One of two upright sides of the equipment frame inside a foam drone body. Stations are mm behind the nose, heights from the chord plane.

- Stands against the foam wall from station 94 to 586, under a hatch seat that falls from height 57 at station 265 to 14 at 612. The seat's ledge is 7 mm thick.
- Carbon sleeves pass through at height 0: 22 mm at station 425, 14 mm at 535.
- Tabs 20 × 3 mm enter from level plates. Floor: stations 245, 325, 385, mid-height -46.5. Deck: 485, 560, at -14.5. Shelf: 136, at 13.5.
- Upright tabs, 3 mm thick: bulkhead at 103.5, 20 high, centred at -8; battery stop at 188, 10 high, centred at -32.
- Wing and antenna leads cross near station 454, height 0.
- Stuck to the inner faces: on the left frame two cable clips, 10 mm long and 15 high, at station 237.5, height 18.5, and station 372, height -19; on the right frame a receiver, 36 mm long and 16 high, at station 564, height -3.
- The floor puts 75 N on each frame.
- Dry, with vibration.
- 600 a year; left and right are needed equally.

The frame ties floor, deck and sleeves together, so what counts is where its slots and holes lie. Laser-cut 3 mm birch plywood puts them all in one flat cut, glues well to foam, and the same piece serves either side.

Slots are 0.2 mm larger than their tabs, and sleeve holes 0.1 mm larger than the tubes, for glue. The floor's 75 N spreads over three tabs: 75 / (3 × 20 × 3) = 0.4 N/mm², so thickness is set by handling and glue area, not strength.

The lower edge follows the foam's inside, and the upper edge, where it runs below the hatch, stays 0.5 mm under the ledge. Six rounded windows take out weight between the joints, and a seventh, 22 mm square, passes the leads. The bridge above the battery stop's slot is only about 2 mm. The stop pushes mainly fore and aft, against the slot's long sides. It also holds down the front of the battery's tray, and so lifts against that bridge. If the 1.5 kg pack pulled upward at 5 g, with its whole 74 N on the stop's two ends, each bridge would take 37 N over 2 × 2 × 3 = 12 mm². That is 3 N/mm² in shear, against about 9 for birch plywood.

The rearmost window has its centre at height 3, because the upper edge slopes down over it. With the centre at 6, the strip above it would narrow to 1.5 mm, half the sheet's thickness, and could snap in handling. At 3 there is 4.5 mm above it and 3.9 mm between it and the deck's slot.

The part in FreeCAD (millimetres):

```python
"""Side frame. Drawn in stations and heights."""

import math
import FreeCAD as App
import Part
from FreeCAD import Vector

ROWS = [(0, 0, 725, 80, 72, 1), (30, 14, 718, 77, 71, 1), (60, 52, 700, 68, 66, 1), (90, 108, 684, 54, 50, 0.8),
        (120, 166, 671, 40, 32, 0.4), (150, 210, 663, 33, 23, 0.1), (172, 230, 660, 31, 21, 0), (310, 311, 682, 27, 18, 0),
        (525, 438, 740, 23, 15, 0), (940, 683, 912, 16, 10, 0), (1028, 735, 952, 14, 9, 0)]
CHORD = (0, 1.25, 5, 10, 20, 30, 40, 55, 70, 85, 100)
WING_TOP = (0, 22, 48, 68, 92, 100, 97, 80, 54, 26, 0)
WING_BOTTOM = (0, 30, 58, 78, 96, 100, 100, 100, 85, 50, 0)
BODY_TOP = (0, 20, 43, 61, 85, 97, 99, 87, 63, 32, 0)
BODY_BOTTOM = (0, 24, 52, 74, 95, 100, 100, 96, 70, 36, 0)
SPINE, SPINE_HALF = (0, 0, 0, 0, 0, 0, 2, 8, 13, 14, 0), 50  # the ridge that runs into the motor fairing
TRAILING_EDGE = 4
BODY_EDGE = 6.2  # each half of the body needs 3 to fill
WASHOUT, WASHOUT_FROM, TWIST_AT = 2, 525, 0.6
SEAM = 172
TIP = 1028
BODY_WALL = 5.5
PLY = 3
PLAY = 0.2
GLUE = 0.1
HATCH_FRONT = 265
HATCH_REAR = 612
SEAT_FRONT = 57
SEAT_REAR = 14
LEDGE = 7
MAIN_AT = 425
MAIN_SLEEVE = 22
REAR_AT = 535
REAR_SLEEVE = 14
FRAME_X = 55
FRAME_FROM = 94
FRAME_TO = 586
FLOOR_Z = -48
FLOOR_TABS = (245, 325, 385)
DECK_Z = -16
DECK_TABS = (485, 560)
SHELF_Z = 12
BULKHEAD_AT = 102
TAB = 20
BATTERY_AT = 247
BATTERY_L = 114
STOP_H = 18
STOP_PLAY = 0.5
WINDOW_AT, WINDOW_L, WINDOW_H = 454, 22, 22
GPS_AT = 136
cos = lambda angle: math.cos(math.radians(angle))
tan = lambda angle: math.tan(math.radians(angle))
BAY_HALF = FRAME_X + PLY
FLOOR_TOP = FLOOR_Z + PLY
STOP_AT = BATTERY_AT + BATTERY_L / 2
STOPS = (STOP_AT + PLY / 2, STOP_AT - BATTERY_L - STOP_PLAY - PLY / 2)  # the payload tray's wall, and the battery stop
TUBES = ((MAIN_AT, MAIN_SLEEVE), (REAR_AT, REAR_SLEEVE))
SEAT_SLOPE = math.degrees(math.atan2(SEAT_REAR - SEAT_FRONT, HATCH_REAR - HATCH_FRONT))


def smooth(xs, ys, x):
    """The value at x on a curve through the points, which never overshoots them."""
    rates = [(b - a) / (q - p) for p, q, a, b in zip(xs, xs[1:], ys, ys[1:])]
    slopes = [rates[0], *(2 * a * b / (a + b) if a * b > 0 else 0 for a, b in zip(rates, rates[1:])), rates[-1]]
    k = min(max(sum(p <= x for p in xs) - 1, 0), len(rates) - 1)
    h = xs[k + 1] - xs[k]
    t = (x - xs[k]) / h
    return (1 + 2 * t) * (1 - t) ** 2 * ys[k] + t * (1 - t) ** 2 * h * slopes[k] + t * t * (3 - 2 * t) * ys[k + 1] + t * t * (t - 1) * h * slopes[k + 1]


def row(x):
    spans, *columns = zip((-ROWS[1][0], *ROWS[1][1:]), *ROWS)
    return [smooth(spans, column, abs(x)) for column in columns]


def station(x, share):
    front, rear = row(x)[:2]
    return front + (rear - front) * share


def twist(x, y):
    """How far the washout lifts the chord line."""
    return (y - station(x, TWIST_AT)) * tan(WASHOUT * max(abs(x) - WASHOUT_FROM, 0) / (TIP - WASHOUT_FROM))


def skin(x, y, side):
    """The height of the upper (side 1) or lower (side -1) skin."""
    front, rear, top, bottom, share = row(x)
    u = max((y - front) / (rear - front), 0)
    ordinate = lambda table: smooth([math.sqrt(c / 100) for c in CHORD], table, math.sqrt(u))
    wing, body, height = (WING_TOP, BODY_TOP, top) if side > 0 else (WING_BOTTOM, BODY_BOTTOM, bottom)
    spine = ordinate(SPINE) * cos(90 * min(abs(x) / SPINE_HALF, 1) ** 1.3) ** 2 * (side > 0)
    edge = TRAILING_EDGE + (BODY_EDGE - TRAILING_EDGE) * min(max((WASHOUT_FROM - abs(x)) / (WASHOUT_FROM - SEAM), 0), 1)
    blunt = edge / 2 * max(u / 0.4 - 1.5, 0) ** 2
    return twist(x, y) + side * (height * (ordinate(wing) * (1 - share) + ordinate(body) * share) / 100 + spine + blunt)


def lining(x, y, side, wall=BODY_WALL):
    """The height of the inner face of that skin."""
    across, along = (skin(x + 2, y, side) - skin(x - 2, y, side)) / 4, (skin(x, y + 2, side) - skin(x, y - 2, side)) / 4
    return skin(x, y, side) - side * wall * math.hypot(1, across, along)


def seat(y):
    return SEAT_FRONT + (y - HATCH_FRONT) * tan(SEAT_SLOPE)


def opening(y, z, length, height, radius=0):
    """A block centred on a station and height, with its corners rounded."""
    block = Part.makeBox(length, height, PLY, Vector(y - length / 2, z - height / 2, 0))
    if radius:
        block = block.makeFillet(radius, [e for e in block.Edges if e.BoundBox.ZLength > PLY / 2])
    return block


stations = (FRAME_FROM, 110, 135, 170, 210, 252)
top = [(y, min(lining(BAY_HALF, y, 1) - 1, seat(HATCH_FRONT) - LEDGE - 0.5)) for y in stations]
top += [(y, seat(y) - LEDGE - 0.5) for y in (HATCH_FRONT, FRAME_TO)]
bottom = [(y, lining(BAY_HALF, y, -1) + 0.8) for y in (*stations, 320, 390, 440, 490, 540, FRAME_TO)]
outline = [Vector(y, round(z, 1), 0) for y, z in bottom + top[::-1]]
frame = Part.Face(Part.makePolygon(outline + outline[:1])).extrude(Vector(0, 0, PLY))

cuts = [Part.makeCylinder((d + GLUE) / 2, PLY, Vector(y, 0, 0)) for y, d in TUBES]
for y, z in (*[(y, FLOOR_Z + PLY / 2) for y in FLOOR_TABS], *[(y, DECK_Z + PLY / 2) for y in DECK_TABS], (GPS_AT, SHELF_Z + PLY / 2)):
    cuts.append(opening(y, z, TAB + PLAY, PLY + PLAY))
cuts.append(opening(BULKHEAD_AT + PLY / 2, -8, PLY + PLAY, TAB + PLAY))
cuts.append(opening(STOPS[1], FLOOR_TOP + STOP_H - 5, PLY + PLAY, 10 + PLAY))
cuts.append(opening(WINDOW_AT, 0, WINDOW_L, WINDOW_H, 4))
for y, z, length, height in ((143, -17, 50, 38), (205, 3, 52, 56), (273, 2, 60, 70), (339, 1, 54, 68), (393, -8, 30, 56), (494, 3, 44, 24)):
    cuts.append(opening(y, z, length, height, 10))

result = frame.cut(cuts).removeSplitter()
Part.show(result)
```
